- Job: a fixed tube up the middle of a robot's fixed base and of the turret that turns on it. It guides the cable harness and keeps gearbox grease off it.
- Datum: the downward-facing seat on the base, z = 0, z up along the turning axis.
- Seat: 55 H7 bore 11 mm long, with an O-ring in its mouth chamfer; four M5 threads, 12 deep, on a 74 mm circle at 45°.
- Below the seat: 16 mm of height. Other screw heads begin 54 mm from the axis.
- Above: gearing with a 60 mm bore turns round the tube. A lip seal for a 55 mm shaft sits at z = 134 to 142 and turns at up to 25 rpm.
- The tube must end above z = 143 and below z = 154.
- Harness: 36 mm across, twisting ±180°.
- Greasy outside, dry inside. 200 a year.

The tube has to be a seal's running surface, a pilot and a cable guide at once, so it is turned from hollow C45 bar and blackened. One cut at 54.96 mm makes both the pilot and the seal's track, which keeps them concentric. Left as turned, the track would wear the lip, and its spiral marks could carry grease past it. So from z = 134 to 142 it is polished without feed in the same chucking, to Ra 0.2 to 0.8 µm, before the tube is blackened.

A 45 mm bore leaves a 5 mm wall and 4.5 mm of room round the harness. Both mouths are rounded 2.5 mm, because the harness rubs there each time the robot turns.

The tube stands 149 mm above the seat, past the seal. Its last 5 mm taper by 2 mm a side, to 51 mm, which is what a seal for a 55 mm shaft wants. An end of 53 mm would be 2 mm too wide, and could cut the lip as the seal goes on. The taper sets the wall: one of 4 mm would be down to 2 mm at the end, too thin for the 2.5 mm rounding. The taper is polished with the track, so that no burr meets the lip.

The flange is 88 mm across and 6 mm thick. With 5 mm screw heads it takes 11 of the 16 mm below, and it stays inside the neighbouring screws. Its face closes the O-ring's chamfer.

The part in build123d (millimetres):

```python
"""Cable sleeve."""

import math
from typing import NamedTuple
from build123d import *

STOCK = 3
PITCH = {3: 0.5, 4: 0.7, 5: 0.8, 6: 1, 8: 1.25, 10: 1.5, 12: 1.75, 14: 2, 16: 2, 36: 1.5}
CLEAR = {3: 3.4, 4: 4.5, 5: 5.5, 6: 6.6, 8: 9, 10: 11, 12: 13.5, 16: 17.5}
WAYS = {"+X": (1, 0, 0), "-X": (-1, 0, 0), "+Y": (0, 1, 0), "-Y": (0, -1, 0), "+Z": (0, 0, 1), "-Z": (0, 0, -1)}


def side(way, x=0, y=0, z=0):
    """The plane through a point that faces that way. Its first axis is x, or y where it faces along x."""
    return Plane((x, y, z), x_dir=(0, 1, 0) if way[1] == "X" else (1, 0, 0), z_dir=WAYS[way])


def polar(radius, angle):
    return radius * math.cos(math.radians(angle)), radius * math.sin(math.radians(angle))


def circle_of(across, count, start=0):
    return [polar(across / 2, start + 360 * k / count) for k in range(count)]


class Holes(NamedTuple):
    """Holes from a plane inward. kind: drill, ream, tap (blind), thread (tapped through), mill, seat (a fit), slot or lead (the chamfer alone)."""
    plane: Plane
    spots: list
    d: float
    depth: float
    kind: str = "drill"
    sink: tuple = None  # counterbore: across, deep
    lead: float = 0  # lead-in chamfer
    cored: float = 0  # the hole that is there before
    over: float = 0  # metal that stands above the plane
    slide: float = 0  # a slot's length between centres


class Facing(NamedTuple):
    """A face that is milled down to a plane: round, a ring, or size x wide. walled: the cutter stays inside it."""
    plane: Plane
    size: float
    wide: float = 0
    hollow: float = 0
    over: float = STOCK
    cutter: float = 50
    walled: bool = False


class Groove(NamedTuple):
    """An arc about a plane's origin, as wide as its end mill; the angles are those of its ends' centres."""
    plane: Plane
    radius: float
    wide: float
    depth: float
    start: float
    end: float


def arc_slot(radius, wide, start, end, mode=Mode.ADD):
    SlotArc(Edge.make_three_point_arc(*[polar(radius, a) for a in (start, (start + end) / 2, end)]), wide, mode=mode)


def tap_drill(d):
    return round(d - PITCH[d] + 0.01, 1)


def machine(*features):
    """Cuts faces and holes into the part that is being built."""
    for f in features:
        if isinstance(f, Facing):
            with BuildSketch(f.plane) as area:
                if f.wide and f.walled:
                    RectangleRounded(f.size, f.wide, f.cutter / 2)
                elif f.wide:
                    Rectangle(f.size, f.wide)
                else:
                    Circle(f.size / 2)
                if f.hollow and f.walled:
                    Circle(f.hollow / 2, mode=Mode.SUBTRACT)
            extrude(area.sketch, amount=f.over + 1, dir=f.plane.z_dir, mode=Mode.SUBTRACT)
            continue
        if isinstance(f, Groove):
            with BuildSketch(f.plane) as track:
                arc_slot(f.radius, f.wide, f.start, f.end)
            extrude(track.sketch, amount=f.depth, dir=-f.plane.z_dir, mode=Mode.SUBTRACT)
            continue
        if f.kind == "slot":
            with BuildSketch(f.plane) as slots:
                with Locations(*f.spots):
                    SlotCenterToCenter(f.slide, f.d)
            extrude(slots.sketch, amount=f.depth, dir=-f.plane.z_dir, mode=Mode.SUBTRACT)
            continue
        r = f.d / 2
        mouth = [(f.sink[0] / 2, f.over), (f.sink[0] / 2, -f.sink[1]), (r, -f.sink[1])] if f.sink else [(r + f.lead, f.over), (r + f.lead, 0), (r, -f.lead)]
        floor = [(tap_drill(f.d) / 2, -f.depth), (tap_drill(f.d) / 2, -f.depth - 2 * PITCH[f.d])] if f.kind == "tap" else []
        outline = list(dict.fromkeys([(0, f.over), *mouth, (r, -f.depth), *floor]))
        tool = Solid.revolve(Face(Wire.make_polygon([(x, 0, z) for x, z in [*outline, (0, outline[-1][1])]])), 360, Axis.Z)
        add([tool.moved(f.plane.location * Pos(u, v)) for u, v in f.spots], mode=Mode.SUBTRACT)


def turned(outline, plane=Plane.XZ, mode=Mode.ADD, arc=360):
    """Revolves (radius, height) points about the plane's second axis."""
    with BuildSketch(plane) as section:
        Polygon(*outline, align=None)
    revolve(section.sketch, Axis(plane.origin, plane.y_dir), arc, mode=mode)


BASE_UNDER = 16
SLEEVE_D, SLEEVE_BORE, SLEEVE_FLANGE, SLEEVE_FLANGE_T, SLEEVE_TOP = 55, 45, 88, 6, 165
SLEEVE_SCREWS = circle_of(74, 4, 45)
SLEEVE_LIP = 2.5  # both mouths are rounded for the harness
SLEEVE_HOLES = Holes(side("-Z", z=-SLEEVE_FLANGE_T), SLEEVE_SCREWS, CLEAR[5], SLEEVE_FLANGE_T)
# The end's taper leads the seal's lip on. The lip's track, z = 134 to 142, and the taper are polished without feed before blackening; the track to Ra 0.2 to 0.8
SLEEVE_OUTSIDE = [(SLEEVE_FLANGE / 2, -SLEEVE_FLANGE_T), (SLEEVE_FLANGE / 2, 0), (SLEEVE_D / 2 - 0.02, 0), (SLEEVE_D / 2 - 0.02, SLEEVE_TOP - BASE_UNDER - 5), (SLEEVE_D / 2 - 2, SLEEVE_TOP - BASE_UNDER)]

with BuildPart() as sleeve:
    turned([(SLEEVE_BORE / 2, -SLEEVE_FLANGE_T), *SLEEVE_OUTSIDE, (SLEEVE_BORE / 2, SLEEVE_TOP - BASE_UNDER)])
    fillet(sleeve.edges().filter_by(GeomType.CIRCLE).group_by(SortBy.RADIUS)[0], SLEEVE_LIP)
    machine(SLEEVE_HOLES)

result = sleeve.part
```
